In a two-ferrule tube fitting, this ring makes the gas seal: one line against the fitting's seat, another against the tube. Heights are from the seat's 15 mm edge, positive towards the nut.

- Seat: cone at 20° to the axis, narrowing from 15 to 12.9 mm.
- Tube: annealed stainless, 12.7 mm outside, 12.83 at most.
- Back ferrule: its nose, 13.6 mm across with a 35° cone, rests at 3.55 mm. Its rim begins at 5.55 mm and must stay clear.
- Nut: surrounds both rings with a 17.7 mm bore.
- Motion: the nut advances 1.59 mm, then up to another turn over later remakes, and the ring deforms for good.
- Thrust: up to 36 kN.
- Vacuum and dry gas touch the nose.
- 2,000 a year.

The nose has to yield onto the tube while the thicker rear stays firm under 36 kN. Where the back ferrule bears, the section is 16.5 over 13.6 mm, or 68.6 mm², so the stress is 525 MPa. Cold-drawn 316 with a yield of 690 MPa carries that and suits the gas side.

The outside cone is 15° against the seat's 20°, so only the nose touches at first and is wedged inward. The nose ends in a land 0.45 mm wide, since a knife edge would be easily damaged. The bore is 12.9 mm, which passes the largest tube.

At the rear a 45° cup, 15.6 mm wide, takes the slimmer 35° nose of the back ferrule and drives it towards the tube. Its 6.2 mm length leaves 1.0 mm to the back ferrule's rim.

It is turned from bar, with cup, bore and cone in one chucking so that the seal is concentric. The parted nose is then faced.

The part in OpenSCAD (millimetres):

```openscad
// Front ferrule, nose down. Zero is the nose's end face, which at finger tight
// lies 1.65 mm below the seat's 15 mm edge.

$fn = 96;

TUBE_BORE = 12.9;  // +-0.03, clears the largest tube of 12.83
FRONT_D = 16.5;
FRONT_L = 6.2;
FRONT_NOSE_D = 13.8;
FRONT_ANGLE = 15;
CUP_D = 15.6;  // takes the back ferrule's nose
CUP_ANGLE = 45;

FRONT_CONE_L = (FRONT_D - FRONT_NOSE_D) / 2 / tan(FRONT_ANGLE);
CUP_L = (CUP_D - TUBE_BORE) / 2 / tan(CUP_ANGLE);

module ferrule() {
    rotate_extrude()
        polygon([
            [TUBE_BORE / 2, 0],
            [FRONT_NOSE_D / 2, 0],
            [FRONT_D / 2, FRONT_CONE_L],
            [FRONT_D / 2, FRONT_L],
            [CUP_D / 2, FRONT_L],
            [TUBE_BORE / 2, FRONT_L - CUP_L]
        ]);
}

ferrule();
```
